At the back of a small grill, this fixed hinge half carries a 1 kg lid and stops it when open. Take the pivot axis as datum. The steel band it is welded to has an outside radius of 81.52 mm and a width of 12.5 mm; its centre is 92 mm in front of the pivot and its mid-height 34.5 mm below. Between band and pivot the shell swells to 83.2 mm radius. The lid's half is 72.64 mm wide, with a 1 mm washer on each side. Two pins with 5 mm shoulders join the halves and leave 3.08 mm between washer and head for this part and its play. When open, two heels on the lid's half, 34 to 36 mm from the middle, land on this part 15.4 mm in front of the pivot and 27 to 36 mm below it. Each pin then carries up to 25 N. Yearly need: 10,000.

One bent piece can do all three jobs: a channel whose web fits the band and whose two cheeks reach up past the swelling to the pins. It is S235 sheet, 2.28 mm thick, which leaves 0.8 mm of play under each pin head. It is pierced, bent and spot welded to the band, then coated with it.

The web is 12 mm high and curved to 81.52 mm radius. Its outer face is where the heels land, so the stop needs no extra piece.

Over the cheeks it is 80 mm wide. That leaves 0.4 mm between each cheek and its washer. The cheeks are 14 mm wide above the web and pass about 10 mm clear of the shell. The 5.3 mm holes run freely on the 5 mm shoulders.

With 25 N at the pin, 28.5 mm above the web, a cheek sees 25 × 28.5 / 74 = 10 MPa just above the web. Where it turns forward into the web it is only 12 mm high, and the pin is 34.5 mm above its middle: 25 × 34.5 / 55 = 16 MPa. That is still little, so stiffness and welding set the thickness, not strength.

CAD program (OpenSCAD, mm):

```openscad
// Lower hinge.

$fn = 96;

GROOVE_R = 80;
BAND_T = 1.52;
LOWER_BAND_Z = 136.5;
BAND_R = GROOVE_R + BAND_T;
HINGE_T = 2.28;
HINGE_BEND = 2.5;
HINGE_W = 80;
HINGE_H = 12;
PIVOT_Y = 92;
PIVOT_Z = 171;
PIVOT_HOLE = 5.3;
EYE_R = 7;

width = HINGE_W;
band_z = LOWER_BAND_Z;
hole = PIVOT_HOLE;
eps = 0.01;

// Corners [y, z, radius] of a cheek about the pivot, from the web's edge nearer the joint round to the other.
function cheek_outline(band_z) =
    let (
        way = band_z > PIVOT_Z ? 1 : -1,
        web = abs(band_z - PIVOT_Z),
        near = web - HINGE_H / 2,
        far = web + HINGE_H / 2,
        corners = [
            [-EYE_R, near, 2],
            [-EYE_R, -EYE_R, EYE_R - 1],
            [EYE_R, -EYE_R, EYE_R - 1],
            [EYE_R, near, EYE_R],
            [-EYE_R / 2, far, EYE_R]
        ]
    )
    [for (c = corners) [c[0], way * c[1], c[2]]];

function unit(v) = v / norm(v);

// Points of the arc of radius r that rounds corner p between its neighbours a and b.
function rounded(a, p, b, r) =
    let (
        u = unit(a - p),
        v = unit(b - p),
        half_angle = acos(u * v) / 2,
        centre = p + unit(u + v) * r / sin(half_angle),
        from = p + u * r / tan(half_angle) - centre,
        start = atan2(from[1], from[0]),
        sweep = sign(u[1] * v[0] - u[0] * v[1]) * (180 - 2 * half_angle),
        steps = ceil($fn * abs(sweep) / 360)
    )
    [for (i = [0 : steps])
        centre + r * [cos(start + sweep * i / steps), sin(start + sweep * i / steps)]];

// A block of width w with its front (-Y, towards the band) hollowed to radius r and its front corners rounded.
module plan(w, r, bend, back = PIVOT_Y / 2) {
    linear_extrude(2 * width, center = true) {
        offset(r = bend) offset(delta = -bend)
            difference() {
                translate([-w / 2, -PIVOT_Y]) square([w, PIVOT_Y + back]);
                translate([0, -PIVOT_Y]) circle(r, $fn = 360);
            }
        // square corners at the back
        translate([-w / 2, 0]) square([w, back]);
    }
}

module side() {
    outline = cheek_outline(band_z);
    n = len(outline);
    corners = concat(
        [for (c = outline) [c[0], c[1]]],
        [[-PIVOT_Y, outline[n - 1][1]], [-PIVOT_Y, outline[0][1]]]
    );
    m = len(corners);

    rotate([90, 0, 90])
        linear_extrude(2 * width, center = true)
            polygon([for (i = [0 : m - 1])
                each i < n
                    ? rounded(corners[(i + m - 1) % m], corners[i], corners[(i + 1) % m], outline[i][2])
                    : [corners[i]]]);
}

module inside() {
    // taller than the block, so that it opens both ends
    scale([1, 1, 1.01])
        plan(width - 2 * HINGE_T, BAND_R + HINGE_T, HINGE_BEND, PIVOT_Y / 2 + eps);
}

module pivot() {
    rotate([0, 90, 0]) cylinder(h = 2 * width, d = hole, center = true);
}

difference() {
    intersection() {
        difference() {
            plan(width, BAND_R, HINGE_BEND + HINGE_T);
            inside();
        }
        side();
    }
    pivot();
}
```
